This is the outer wall of the column that holds a positioner's tilt drive. Heights count from the top of the column's foot, widths from its middle. The column is 540 mm wide and 1,384 high between foot and top plate; its two side walls, 10 thick with outer faces at ±270, butt against this part's inner face. A finished drive plate, 340 x 520 x 30, must go in and come out through it, and the motor stands out through the same place. So does a bent steel stay for motor leads, 80 wide about the middle and from 999 to 1,287 high. A sheet cover, 356 wide inside and reaching from 702 to 1,302, closes that place with six M6 screws at ±196, at heights 740, 1,002 and 1,264. Cables enter through a 50 mm grommet at 170 across, 64 up. Sixty a year.

The drive plate sets the opening. A window 350 wide and 588 high passes the 340 x 520 plate upright, with 68 mm of height left for handling. The window runs from 708 to 1,296, so it ends inside the cover on all sides and clears the top of the lead stay by 9 mm. Strips 89 mm wide remain beside it to carry the column's load.

The wall is 10 mm S235, laser-cut, welded in, then drilled and tapped in a jig and painted with the column. Ten millimetres also gives the M6 cover screws enough thread without nuts.

The blank is 528 wide, not 540. Each edge laps the side wall by 4 mm and leaves 6 mm of that wall's edge open, which forms a natural groove for the corner weld. The window's corners have a 20 mm radius, as it cuts deep into a loaded wall.

The model, in FreeCAD:

```python
"""Motor wall. x is the width from the middle; y is the height above the floor, so the top of the column's foot lies at y = 186; z runs inward from the outer face."""

import FreeCAD as App
import Part
from FreeCAD import Vector

DECK_Z, DECK_T = 150, 6
SOLE_T = 20
SOLE_TOP = DECK_Z - DECK_T + SOLE_T
COLUMN_W = 540
COLUMN_TOP = 1590
WALL = 10
CORNER_WELD = 6
COLUMN_FOOT = (520, 780, 20)
SHIM, COLUMN_TOP_T = (140, 2), 20  # the shims bring the two tilt bearings in line
COLUMN_Z = SOLE_TOP + SHIM[1] + COLUMN_FOOT[2]
COLUMN_H = COLUMN_TOP - COLUMN_TOP_T - COLUMN_Z
MOTOR_COVER_Z = (886, 1490)
MOTOR_COVER_W = 360
COLUMN_CABLE_AT = (170, 250)
GROMMET_D = 50
DRIVE_PLATE_W = 340


def drill(d, x, y):
    return Part.makeCylinder(d / 2, WALL + 2, Vector(x, y, -1))


def window(width, height, r, x, y):
    box = Part.makeBox(width, height, WALL + 2, Vector(x - width / 2, y - height / 2, -1))
    return box.makeFillet(r, [e for e in box.Edges if e.BoundBox.ZLength > WALL])


def wall_blank():
    width = COLUMN_W - 2 * CORNER_WELD  # open corners take a weld in place of a bend
    return Part.makeBox(width, COLUMN_H, WALL, Vector(-width / 2, COLUMN_Z, 0))


MOTOR_COVER_MID, MOTOR_COVER_H = sum(MOTOR_COVER_Z) / 2, MOTOR_COVER_Z[1] - MOTOR_COVER_Z[0]
MOTOR_COVER_SCREWS = [(side * (MOTOR_COVER_W / 2 + 16), k * (MOTOR_COVER_H / 2 - 40)) for side in (-1, 1) for k in (-1, 0, 1)]

wall = wall_blank()
wall = wall.cut(window(DRIVE_PLATE_W + 10, MOTOR_COVER_H - 16, 20, 0, MOTOR_COVER_MID))
for y, z in MOTOR_COVER_SCREWS:
    wall = wall.cut(drill(6, y, MOTOR_COVER_MID + z))
wall = wall.cut(drill(GROMMET_D, *COLUMN_CABLE_AT))

result = wall
Part.show(result)
```
